- Carries the battery charger at the tail of a tow tractor, above its trailer hitch. A flat cover closes the rear, but for three air slots, a hole for the charger's mains inlet, and an opening 150 mm wide and up to 460 mm high above the floor, where the hand comes in. It is screwed to four tabs, separate pieces that are welded into the box.
- Datum: tractor centre line, floor, and the vertical chassis plate it bolts to.
- Chassis plate: M8 threads at ±154 mm, 358 and 418 mm high.
- Charger: sealed, 200 x 170 x 76 mm, 2.6 kg, four M5 threads at 170 x 140 mm in its back. It needs an earth point, and its leads leave forward through one M32 gland above the chassis plate, whose top is at 436 mm.
- Hitch pin: 93 mm behind the plate, its top at 316 mm. A hand grips its 100 mm T-handle from above and lifts it 72 mm.
- Splash from wet floors.
- 60 a year.

The hand and the charger want the same space, so I stack them: the hand below, the charger above. That makes a box 360 mm wide, 355 mm high and 115 mm deep, starting at 330 mm, just over the pin.

Its floor has a notch 150 mm wide that runs 80 mm in from the open rear. The pin rises through it, with room for a gloved hand round the handle. The charger's lower edge sits at 472 mm, clear of the lifted pin.

The box is one blank of 2 mm DC01, cut by laser, with four walls folded at a 2 mm radius. The corners are welded, which stiffens it, and it is painted. Painted all over, it would leave the earth lug sitting on paint, and the box might not be earthed. So I have a circle of 15 mm round the earth hole masked on the inside before painting, and the lug sits on bare steel. Splash would rust that steel, so lug and circle are greased once the lug is bolted tight.

All screw and gland holes are in the back wall: four of 9 mm for the chassis, four of 5.5 mm for the charger, one of 5.5 mm for the earth screw and one of 32.2 mm for the gland. An open notch is acceptable because the charger itself is sealed.

CAD program (FreeCAD, mm):

```python
"""Rear housing.

It lies on its back wall: z = 0 is the face of the chassis plate, +z looks to the tractor's rear, +y is up and +x is the tractor's right.
The origin is on the tractor's centre line, 507.5 above the floor.
"""

import FreeCAD as App
import Part
from FreeCAD import Vector

HAND_ROOM = (150, 130, 80)  # wide, high and deep, in the rear housing over the pin
SHEET, SHEET_R = 2, 2  # thickness and inside bend radius
CLEAT_BOLTS = (-30, 30)
GLAND_HOLE = 32.2
HOUSING, HOUSING_LOW = (360, 355, 115), 330
HOUSING_Z = HOUSING_LOW + HOUSING[1] / 2
HOUSING_CLEATS = [(-154, 388), (154, 388)]
HOUSING_BOLTS = [(x, z + v) for x, z in HOUSING_CLEATS for v in CLEAT_BOLTS]
HOUSING_LEAD = (130, -35)
EARTH_AT = (125, 120)  # inside, mask a circle of 15 round it before painting; grease lug and circle once the lug is tight
CHARGER_AT = (-20, 50)
CHARGER_SCREWS = [(x, y) for x in (-85, 85) for y in (-70, 70)]
CLEAR = {3: 3.4, 4: 4.5, 5: 5.5, 6: 6.6, 8: 9, 10: 11, 12: 13.5}
SIDES = (1, -1)


def block(xs, ys, zs):
    size = [abs(b - a) for a, b in (xs, ys, zs)]
    return Part.makeBox(*size, Vector(min(xs), min(ys), min(zs)))


def round_block(xs, ys, zs, r):
    """A block whose two low edges along y are rounded."""
    shape = block(xs, ys, zs)
    low = [
        e for e in shape.Edges
        if abs(e.CenterOfMass.z - min(zs)) < 1e-6
        and min(abs(e.CenterOfMass.x - x) for x in xs) < 1e-6
    ]
    return shape.makeFillet(r, low)


def holes(d, points, depth):
    return [Part.makeCylinder(d / 2, depth, Vector(x, y, 0)) for x, y in points]


def channel(width, length, leg, t, r):
    """A sheet on z = 0 with a flange folded up at each end of its width."""
    x, y = width / 2, length / 2
    outside = round_block((-x, x), (-y, y), (0, leg), r + t)
    inside = round_block((t - x, x - t), (-y, y), (t, leg + t), r)
    return outside.cut(inside)


def pan(width, length, high, t, r):
    """A sheet on z = 0 with four walls folded up; they meet corner to corner, and a painted pan is welded there."""
    x, y, bend, gap = width / 2, length / 2, r + t, t + 0.2
    across = channel(width, length - 2 * bend, high, t, r)
    along = channel(length, width - 2 * bend, high, t, r)
    parts = [along.rotated(Vector(0, 0, 0), Vector(0, 0, 1), 90)]
    for s in SIDES:
        parts.append(block((s * x, s * (x - t)), (gap - y, y - gap), (bend, high)))
        parts.append(block((gap - x, x - gap), (s * y, s * (y - t)), (bend, high)))
    return across.multiFuse(parts).removeSplitter()


w, h, d = HOUSING
housing = pan(w, h, d, SHEET, SHEET_R)

cuts = [
    round_block(
        (-HAND_ROOM[0] / 2, HAND_ROOM[0] / 2),
        (-h / 2, SHEET - h / 2),
        (d - HAND_ROOM[2], d + HAND_ROOM[2]),
        20,
    )
]
cuts += holes(CLEAR[5], [EARTH_AT], SHEET)
cuts += holes(CLEAR[8], [(x, z - HOUSING_Z) for x, z in HOUSING_BOLTS], SHEET)
cuts += holes(CLEAR[5], [(CHARGER_AT[0] + x, CHARGER_AT[1] + y) for x, y in CHARGER_SCREWS], SHEET)
cuts += holes(GLAND_HOLE, [HOUSING_LEAD], SHEET)

result = housing.cut(cuts).removeSplitter()
Part.show(result)
```
